A drone motor's propeller cap needs a shaft that centres it, centres the propeller and runs in two bearings. Heights are from the underside of the cap's hub, which is 9 mm thick. The hub has a 12 H6 bore with 0.5 mm chamfers, six M3 threads on a 34 mm circle from 30°, and at 60° a 3 mm dowel standing 3 mm down. The propeller needs a 10 h6 pilot 6.2 mm above the hub.

The bearings, 15 mm in bore and 20.4 mm across the inner ring, occupy −7 to −48 mm with their spacer. An end plate clamps them from below with three M3 screws on a 9 mm circle; its nose reaches −47 mm. A fixed tube begins at −6.5 mm, and a 41 mm bore surrounds the hub's underside. Thrust is 411 N upward; rotor torque goes through the cap. It works in rain, and the rotor must lift off for service. Make 1,000 a year.

Rain and bearing fits point to stainless 420, turned soft, hardened, then ground on journal, seat, pilot and shoulders.

- The journal is 14.985 mm and the seat 11.99 mm, both sliding fits, so that the shaft leaves the bearings, and the cap leaves the shaft, without a press.
- A 40 mm flange, 2.5 mm thick, bolts under the hub. Thrust bends it by at most about 34 MPa beside the 1.5 mm fillet. M3 heads below it end 1 mm above the fixed tube, so there is little room for more.
- A 19 mm collar bears on the upper inner ring. The journal ends at −46 mm, 1 mm short of the plate's nose, so the screws clamp the bearings and not the shaft.
- A 6 mm bore, 46 mm deep, saves 10 g. It is blind, so rain can't run through to the bearings.
- Grinding reliefs 0.4 mm deep round into both shoulders.
- Both ends have 60° seats for the grinding centres. The lower end has a centre hole with a 3.35 mm mouth and a 1.6 mm pilot that reaches 3.5 mm deep; the bore's mouth is 7.2 mm wide. In a plain 90° cone 3 mm wide, a centre would stand on its tip, 0.6 mm clear of the mouth all round; in a 90° bore mouth it would touch only an edge.

The model, in CadQuery:

```python
"""Shaft. Hollow shaft: propeller pilot, seat for the cap, flange and journal. The bore is blind, so no rain gets past the bearings' seals."""

import math
import cadquery as cq

HEIGHT = 66
LEAD_IN = 0.3
M3, M4, M5 = 3, 4, 5
M3_CLEAR = 3.4
TAP_DRILL = {M3: 2.5, M4: 3.3, M5: 4.2}
DRILL_POINT = 140
PIN_CLEAR_D = 3.2
BEARING_BORE = 15
BEARING_W = 9
LOWER_BEARING_Z, UPPER_BEARING_Z = 9, 41
RING_Z, RING_L = 19.6, 32
CAP_Z = RING_Z + RING_L
BOSS_TOP = HEIGHT - CAP_Z
CAP_BORE, CAP_BORE_EDGE = 12, 0.5
HUB_T = 9
HUB_Z = BOSS_TOP - HUB_T
FLANGE_SCREWS, FLANGE_PCD, FLANGE_TURN = 6, 34, 30
FLANGE_DOWEL_TURN = 60
SHAFT_Z = CAP_Z + HUB_Z
PILOT_D, PILOT_L, PILOT_EDGE = 10, 6.2, 0.5  # propeller pilot, 10 h6
SHAFT_BORE, SHAFT_BORE_MOUTH, SHAFT_BORE_DEPTH = 6, 7.2, 46
CENTRE_D, CENTRE_PILOT_D, CENTRE_DEPTH, CENTRE_ANGLE = 3.35, 1.6, 3.5, 60  # centre hole in the lower end; the bore's mouth has the same angle
SHAFT_SEAT_D, SHAFT_SEAT_L = CAP_BORE - 0.01, HUB_T - CAP_BORE_EDGE  # slides into the cap, and turns until the dowel enters
FLANGE_D, FLANGE_T, COLLAR_D, COLLAR_FILLET = 40, 2.5, 19, 1.5
JOURNAL_D = BEARING_BORE - 0.015  # slides into the bearings, so that the bell comes off
RELIEF_W, RELIEF_DEPTH, RELIEF_R = 2, 0.4, 0.75  # grinding reliefs
RETAINER_NOSE = 1
CLAMP_GAP = 1
END_SCREWS, END_PCD, END_THREAD, END_DRILL = 3, 9, 6.8, 8.3
SHAFT_TOP = HUB_T + PILOT_L
COLLAR_Z = UPPER_BEARING_Z + BEARING_W - SHAFT_Z
SHAFT_END = LOWER_BEARING_Z + RETAINER_NOSE + CLAMP_GAP - SHAFT_Z


def polar(r, angle):
    return r * math.cos(math.radians(angle)), r * math.sin(math.radians(angle))


def bolt_circle(count, pcd, first=0):
    return [polar(pcd / 2, first + k * 360 / count) for k in range(count)]


FLANGE_HOLES = bolt_circle(FLANGE_SCREWS, FLANGE_PCD, FLANGE_TURN)
FLANGE_DOWEL_HOLE = polar(FLANGE_PCD / 2, FLANGE_DOWEL_TURN)
END_HOLES = bolt_circle(END_SCREWS, END_PCD)


def drill_point(d):
    return d / 2 / math.tan(math.radians(DRILL_POINT / 2))


def centre_seat(mouth_d, d):
    """Depth of a grinding centre's seat, from its mouth to the hole beyond it."""
    return (mouth_d - d) / 2 / math.tan(math.radians(CENTRE_ANGLE / 2))


def blind_hole(d, depth, drill_d, drill_depth):
    """A tapped or reamed hole that runs up from z = 0, and the drilled hole beyond it."""
    return (
        cq.Workplane("XZ")
        .polyline([(0, 0), (d / 2, 0), (d / 2, depth), (drill_d / 2, depth), (drill_d / 2, drill_depth),
                   (0, drill_depth + drill_point(drill_d))])
        .close()
        .revolve(360, (0, 0, 0), (0, 1, 0))
    )


screw_hole = blind_hole(M3, END_THREAD, TAP_DRILL[M3], END_DRILL)
floor = SHAFT_TOP - SHAFT_BORE_DEPTH
point = drill_point(SHAFT_BORE)
journal_r, seat_r = JOURNAL_D / 2, SHAFT_SEAT_D / 2
journal_relief, seat_relief = journal_r - RELIEF_DEPTH, seat_r - RELIEF_DEPTH
relief_flat = RELIEF_W - RELIEF_R  # from the shoulder to the end of the relief's straight floor
relief_end = relief_flat + math.sqrt(RELIEF_R**2 - (RELIEF_R - RELIEF_DEPTH) ** 2)  # where the relief runs out into the shank

shaft = (
    cq.Workplane("XZ")
    # centre hole
    .moveTo(0, SHAFT_END + CENTRE_DEPTH + drill_point(CENTRE_PILOT_D))
    .lineTo(CENTRE_PILOT_D / 2, SHAFT_END + CENTRE_DEPTH)
    .lineTo(CENTRE_PILOT_D / 2, SHAFT_END + centre_seat(CENTRE_D, CENTRE_PILOT_D))
    .lineTo(CENTRE_D / 2, SHAFT_END)
    # journal; each relief rounds into its shoulder
    .lineTo(journal_r - PILOT_EDGE, SHAFT_END)
    .lineTo(journal_r, SHAFT_END + PILOT_EDGE)
    .lineTo(journal_r, COLLAR_Z - relief_end)
    .radiusArc((journal_relief, COLLAR_Z - relief_flat), RELIEF_R)
    .lineTo(journal_relief, COLLAR_Z - RELIEF_R)
    .radiusArc((journal_relief + RELIEF_R, COLLAR_Z), RELIEF_R)
    # collar and flange
    .lineTo(COLLAR_D / 2, COLLAR_Z)
    .lineTo(COLLAR_D / 2, -FLANGE_T - COLLAR_FILLET)
    .radiusArc((COLLAR_D / 2 + COLLAR_FILLET, -FLANGE_T), COLLAR_FILLET)
    .lineTo(FLANGE_D / 2 - LEAD_IN, -FLANGE_T)
    .lineTo(FLANGE_D / 2, -FLANGE_T + LEAD_IN)
    .lineTo(FLANGE_D / 2, -LEAD_IN)
    .lineTo(FLANGE_D / 2 - LEAD_IN, 0)
    # seat for the cap
    .lineTo(seat_relief + RELIEF_R, 0)
    .radiusArc((seat_relief, RELIEF_R), RELIEF_R)
    .lineTo(seat_relief, relief_flat)
    .radiusArc((seat_r, relief_end), RELIEF_R)
    .lineTo(seat_r, SHAFT_SEAT_L - LEAD_IN)
    .lineTo(seat_r - LEAD_IN, SHAFT_SEAT_L)
    # propeller pilot
    .lineTo(PILOT_D / 2, SHAFT_SEAT_L)
    .lineTo(PILOT_D / 2, SHAFT_TOP - PILOT_EDGE)
    .lineTo(PILOT_D / 2 - PILOT_EDGE, SHAFT_TOP)
    # blind bore
    .lineTo(SHAFT_BORE_MOUTH / 2, SHAFT_TOP)
    .lineTo(SHAFT_BORE / 2, SHAFT_TOP - centre_seat(SHAFT_BORE_MOUTH, SHAFT_BORE))
    .lineTo(SHAFT_BORE / 2, floor)
    .lineTo(0, floor - point)
    .close()
    .revolve(360, (0, 0, 0), (0, 1, 0))
)
shaft = (
    shaft.copyWorkplane(cq.Workplane("XY"))
    .pushPoints(FLANGE_HOLES)
    .hole(M3_CLEAR)
    .pushPoints([FLANGE_DOWEL_HOLE])
    .hole(PIN_CLEAR_D)
)
for x, y in END_HOLES:
    shaft = shaft.cut(screw_hole.translate((x, y, SHAFT_END)))

result = shaft
```
